The work platform on a 30 m mast has a cross beam near its middle, and its rear part hangs out behind that beam. Four joists carry it. I need the joist.

Along x, the cross beam's face is at 0 and the rear rim's flat web at 750 mm; both are 80 mm high, from the platform's underside at z = 0. The cross beam is a tube, with its long edges rounded to 6 mm. Floor sheets lie on top at z = 80. Two of them, or a sheet and a hatch leaf, meet over a joist, each stopping 5 mm from its centre line, and both need support there. Floor bearers, 50 mm deep, end against the joist's sides.

Worst case for one joist: a fitter of 2,000 N at the rim, while someone leans on the guard rail with 450 N, which adds 0.52 kN m. Everything is welded, then hot-dip galvanised. 240 a year.

It is a cantilever: 2,000 N × 750 mm is 1.5 kN m at the cross beam, and the guard rail adds 0.52. Bearers may load it from one side only, so I want a section that also resists twist. That rules out an open channel and points to rectangular tube.

S235 tube 80 × 40 × 4 fills the height between the platform's underside and the floor. Its 40 mm top gives each floor sheet a 15 mm lap, and its flat sides take the bearers. Both ends are sawn square. The rim's web is flat over its full height, but the cross beam's face is flat only from z = 6 to 74 mm. There the joist's top and bottom walls meet rounded edges, across a gap that opens from 0.3 to 6 mm. These walls carry the bending, so the weld must fill that groove flush.

Welding closes the tube, so it needs vents for the zinc bath: a 12 mm hole in the underside, 30 mm from each end, where zinc drains and rain doesn't enter. The hole near the cross beam is the weakest section. There the modulus drops to about 14,100 mm³, and 1.96 kN m gives 139 MPa, about 60% of yield.

CAD program (build123d, mm):

```python
"""Rear joist. Here it lies along z, from the rear rim at z = 0 to the cross beam; its depth is centred on x = 0, with the underside at +x."""

from build123d import *

VENT_D, VENT_END = 12, 30  # galvanising vents in closed tubes
DECK_BACK = -910
BEAM_H, BEAM_W, BEAM_T = 80, 40, 4  # rim channels, box beams and joists
BEAM_X = 100
X = Vector(1, 0, 0)
UP = (Align.CENTER, Align.CENTER, Align.MIN)


def drill(d, points, way, depth):
    with Locations(*[Plane(point, z_dir=way) for point in points]):
        Cylinder(d / 2, depth, align=UP, mode=Mode.SUBTRACT)


def box_section(width, height, wall, inside_r):
    with BuildSketch() as section:
        RectangleRounded(width, height, inside_r + wall)
        RectangleRounded(width - 2 * wall, height - 2 * wall, inside_r, mode=Mode.SUBTRACT)
    return section.sketch


length = -DECK_BACK - BEAM_X - 1.5 * BEAM_W

with BuildPart() as beam:
    extrude(box_section(BEAM_H, BEAM_W, BEAM_T, BEAM_T / 2), length)
    drill(VENT_D, [(0, 0, VENT_END), (0, 0, length - VENT_END)], X, BEAM_H)

result = beam.part
```
